A thumb control has to free the blade of a ratcheting pipe cutter by lifting two spring-loaded pawls clear of its teeth at once, from either side of the tool. Measured from the blade's pivot with y along the control's own path, it moves 12 mm towards -y, guided by facing grooves 4.4 mm wide at x = 23 that reach 7.4 mm from the middle plane; a 3.6 mm coil spring in one groove returns it. Elsewhere the body leaves it 3.7 mm on each side of that plane. It straddles the 2.8 mm blade, whose teeth run at 47.6 mm radius. One pawl, 6 mm thick, hangs from above behind the teeth; the other, 13.2 mm wide, reaches up from below. The thumb should need at most 30 N, and the tool may be 35 mm thick. Sites are dusty; 60,000 a year.

Sliding in bare cast grooves with little grease suits acetal, injection moulded. A side core pulled from below forms the slot for the blade and hollows both buttons.

Two plates, out to 3.5 mm from the middle plane, pass beside the blade and are joined by a post behind its teeth. Their lower edge wedges the lower pawl out. An inner cam does the same for the upper pawl: it rises 4.2 mm over 14 mm, about 17°, so the effort spreads over the whole stroke. Thumb force is still to be tested.

The rails are 30.5 mm long for 12 mm of travel, which resists cocking when the thumb presses on one side only. They are 3.8 mm wide, with about 0.3 mm of play on each side. Buttons reach 14.5 mm from the middle plane, 29 mm overall, and each has a shallow dimple.

The model, in FreeCAD:

```python
"""Release slide."""

import math
import FreeCAD as App
import Part
from FreeCAD import Vector

PLATE_IN, PLATE_OUT, BUTTON_OUT = 1.65, 3.5, 14.5
BUTTON = [(28.9, -3.9, 0.8), (53, -0.9, 0.8), (53, 7.8, 3.5), (40, 7.8, 30), (28.9, 2.8, 1.2)]
DIMPLE_AT, DIMPLE_D = (41.5, 2), 4.6
PLATE = [(19.5, 18.5, 1), (19.5, -24, 1), (23.5, -24, 2), (38.7, -17.8, 7), (42.8, -10, 15), (44.8, -4.6, 0.7), (51.3, -1, 0.7), (51.3, 18.5, 1)]  # its edge wedges the drive pawl out
CAM = [(47.2, -4.5), (51.4, 9.5)]  # wedges the holding pawl out over the whole travel
BRIDGE_AT = (47.9, 12.9)  # the corner of the post that joins both sides
RAIL_X, RAIL_W, RAIL_Y, RAIL_OUT = 23, 3.8, (-12, 18.5), 7


def profile(corners, z=0, inset=0):
    """Draw a closed outline of corners (x, y, radius) at height z; an inset needs them counterclockwise."""
    bends = []
    for i, (x, y, *r) in enumerate(corners):
        radius = r[0] if r else 0
        corner = Vector(x, y, z)
        back = (Vector(*corners[i - 1][:2], z) - corner).normalize()
        ahead = (Vector(*corners[(i + 1) % len(corners)][:2], z) - corner).normalize()
        half = back.getAngle(ahead) / 2
        inward = (back + ahead).normalize()
        shift = inset if ahead.cross(back).z > 0 else -inset  # hollow corners grow
        corner = corner + inward * (shift / math.sin(half))
        if radius:
            radius -= shift
        reach = radius / math.tan(half)
        middle = corner + inward * (radius / math.sin(half) - radius)
        bends.append((radius, corner + back * reach, middle, corner + ahead * reach))
    edges = []
    for i, (radius, start, middle, end) in enumerate(bends):
        if radius:
            edges.append(Part.Arc(start, middle, end).toShape())
        edges.append(Part.LineSegment(end, bends[(i + 1) % len(bends)][1]).toShape())
    return Part.Wire(edges)


def slab(corners, half):
    return Part.Face(profile(corners, -half)).extrude(Vector(0, 0, 2 * half))


def tapered(corners, height, angle):
    """A prism along z that narrows by an angle on every side."""
    inset = height * math.tan(math.radians(angle))
    return Part.makeLoft([profile(corners), profile(corners, height, inset)], True, True)


def rectangle(x0, x1, y0, y1, r):
    return [(x0, y0, r), (x1, y0, r), (x1, y1, r), (x0, y1, r)]


def upright(z0, z1, x0, x1, r, y0, y1, angle):
    """A prism along y that narrows from y0 to y1."""
    prism = tapered(rectangle(z0, z1, x0, x1, r), y1 - y0, angle)
    turn = App.Rotation(Vector(0, 0, 1), Vector(1, 0, 0), Vector(0, 1, 0))
    prism.Placement = App.Placement(Vector(0, y0, 0), turn)
    return prism


def release_outside():
    plate = tapered(PLATE, PLATE_OUT, 1)
    button = tapered(BUTTON, BUTTON_OUT, 1)
    top = max(button.Faces, key=lambda face: face.CenterOfMass.z)
    button = button.makeFillet(0.7, top.Edges)
    rail = tapered(
        rectangle(RAIL_X - RAIL_W / 2, RAIL_X + RAIL_W / 2, *RAIL_Y, 0.6),
        RAIL_OUT - PLATE_OUT,
        3,
    ).translated(Vector(0, 0, PLATE_OUT))
    dimple = Part.makeCone(
        DIMPLE_D / 2,
        DIMPLE_D / 2 - 0.3 * math.tan(math.radians(40)),
        0.3,
        Vector(*DIMPLE_AT, BUTTON_OUT),
        Vector(0, 0, -1),
    )
    side = plate.fuse(button).fuse(rail).cut(dimple).removeSplitter()
    return side.fuse(side.mirror(Vector(0, 0, 0), Vector(0, 0, 1))).removeSplitter()


def release_rooms():
    """The blade's slot, the holding pawl's room and the hollows of both buttons, all open downward."""
    x, y = BRIDGE_AT
    post = slab([(x, y, 0.8), (60, y), (60, 30), (x - 0.4, 30)], 5)
    slot = upright(-PLATE_IN - 0.42, PLATE_IN + 0.42, 10, 56, 0, -30, 21, 0.5).cut(post)
    pawl = upright(-PLATE_OUT - 0.4, PLATE_OUT + 0.4, 10, 57, 0, -30, 21, 0.5).common(
        slab([(CAM[0][0] - 0.5, -30), (56, -30), (56, CAM[1][1]), *CAM[::-1]], 5)
    )
    roof = slab([(25, -35), (56, -35), (56, 5.8), (40.5, 5.8, 20), (25, -1)], 15)
    hollow = upright(5.2, BUTTON_OUT - 1.7, 30.5, 51.4, 1, -30, 10, 0.5).common(roof)
    return [slot.fuse(pawl), hollow, hollow.mirror(Vector(0, 0, 0), Vector(0, 0, 1))]


slide = release_outside()
for room in release_rooms():
    slide = slide.cut(room)

result = slide.removeSplitter()
Part.show(result)
```
